The powered door of our liquid handler slides up and down behind its doorway, and each side edge needs a guide. That makes 400 guides a year.

The door is anodised aluminium sheet, 3 mm thick, 219.4 mm wide and 140 mm high. Its middle plane runs 6 mm behind the front bulkhead. Measured from the doorway's lower edge, the shut door reaches from -4 to 136 mm, and it opens 100 mm upward. It is dropped in from above at assembly. An air cylinder in the middle drives it with 15 N.

The bulkhead's opening is 204 mm wide and must stay free. A door frame, 250 mm wide, has its front face 12 mm behind the bulkhead and is carried through the guides. It reaches up to 142 mm on the same scale. A hand loading a plate can put 42 N downward on it.

For each guide the bulkhead has three pressed-in M4 nuts, 117 mm from the doorway's middle and at 7, 107 and 207 mm on the same scale. The door frame has 4.5 mm holes in line with the lower two.

Nobody will grease the guides, and they get wiped with 70% ethanol.

Acetal slides dry on anodised aluminium and stands ethanol, so the guide is a plain acetal bar, milled to 20 x 12 x 230 mm. At 400 a year that needs no mould.

The 12 mm thickness fills the space between bulkhead and door frame, so the guide is also the frame's spacer. Three M4 screws go through it, 100 mm apart. The lower two pass through the frame as well and clamp all three together.

The groove is 3.5 mm wide, which leaves 0.25 mm on each face of the door. It is 6 mm deep; the door's edge enters 5.7 mm and keeps 0.3 mm to the bottom. The guide's inner side stands 104 mm from the doorway's middle, 2 mm outside the opening.

The bar runs from -8 to 222 mm, so the open door still has 126 mm of its edge in the groove. Both ends of the groove are open, which lets the door in from above. The section is symmetrical, so one part serves left and right.

The part in CadQuery (millimetres):

```python
"""Door guide.

The origin is in the middle screw hole, on the door's middle plane, 107 mm above the doorway's lower edge.
Z points up and -X to the doorway's middle. The constants count Y from the cabinet's front face
and Z from the bench, where the doorway's lower edge is at 258.
"""

import cadquery as cq

CLEAR = {3: 3.4, 4: 4.5, 5: 5.5, 8: 9}

FRONT_Y = 16
DOOR_Y = 22
DOOR_T = 3
DOOR_GUIDE_Z = (265, 365, 465)


def make_door_guide():
    width = 2 * (DOOR_Y - FRONT_Y)
    body = cq.Workplane("XY").box(20, width, 230).translate((-3, 0, 0))
    groove = cq.Workplane("XY").box(6, DOOR_T + 2 * 0.25, 230).translate((-10, 0, 0))
    holes = (
        cq.Workplane("XZ")
        .pushPoints([(0, z - DOOR_GUIDE_Z[1]) for z in DOOR_GUIDE_Z])
        .circle(CLEAR[4] / 2)
        .extrude(width, both=True)
    )
    return body.cut(groove).cut(holes)


result = make_door_guide()
```
